- Joins a plastic handle to the zinc selector of a changeover switch and carries up to 4 Nm when someone leans on a stop.
- Datum: the shaft's rear end, distances forward, mm.
- Selector: square socket 5.1 across, from below 0 to 9.8.
- Handle hub: square hole 5.2 across, from 9.8 to 14.8.
- Handle: nylon, moulded directly round the shaft from 15 onward. It may not work loose or pull off, and the grip ends at 26.8.
- An M2.5 screw enters the rear end by 4 mm and pulls handle, hub and selector together.
- Indoors; 30,000 pieces yearly.

The sockets ask for a 5 mm square, which is a stock section. I saw it from drawn C45 bar, so the only machining is two holes and a thread.

Torsion settles the steel: 4000 / (0.208 × 5³) is 154 MPa, and about 160 MPa at the tapped end. Drawn C45 carries that.

The length is 21.5, which puts 6.5 mm inside the handle. The square keys the grip against turning. A 2 mm cross hole at 18.5 fills with nylon during moulding and keeps the handle from pulling off. It lies 3 mm from the front end, where part of the torque has not yet entered the shaft.

The rear end is tapped M2.5 to 5.5 deep, drilled to 7, so the screw's 4 mm of engagement never bottoms. Tumbling takes off the saw burrs, and zinc plating protects the steel.

The part in build123d (millimetres):

```python
"""Shaft."""

from math import radians, tan
from build123d import *

DRIVE = 5
DRIVE_R = 0.3
SHAFT_L = 21.5
KEY_D = 2
KEY_AT = 18.5
TIE_D = 2.5
TIE_PITCH = 0.45
TIE_TAP = 5.5
TIE_DRILL = 7


def post(d, z0, z1, draft=0, mode=Mode.ADD):
    """A round boss or hole, d across at z0 and narrowing toward z1."""
    size = dict(height=abs(z1 - z0), rotation=(180 * (z1 < z0), 0, 0), mode=mode)
    with Locations((0, 0, (z0 + z1) / 2)):
        if draft:
            Cone(d / 2, d / 2 - size["height"] * tan(radians(draft)), **size)
        else:
            Cylinder(d / 2, **size)


with BuildPart() as shaft:
    with BuildSketch():
        RectangleRounded(DRIVE, DRIVE, DRIVE_R)
    extrude(amount=SHAFT_L)
    post(TIE_D, 0, TIE_TAP, mode=Mode.SUBTRACT)
    post(TIE_D - TIE_PITCH, 0, TIE_DRILL, mode=Mode.SUBTRACT)
    with Locations((0, 0, KEY_AT)):  # the handle is moulded through this hole
        Cylinder(KEY_D / 2, DRIVE, rotation=(0, 90, 0), mode=Mode.SUBTRACT)

result = shaft.part
```
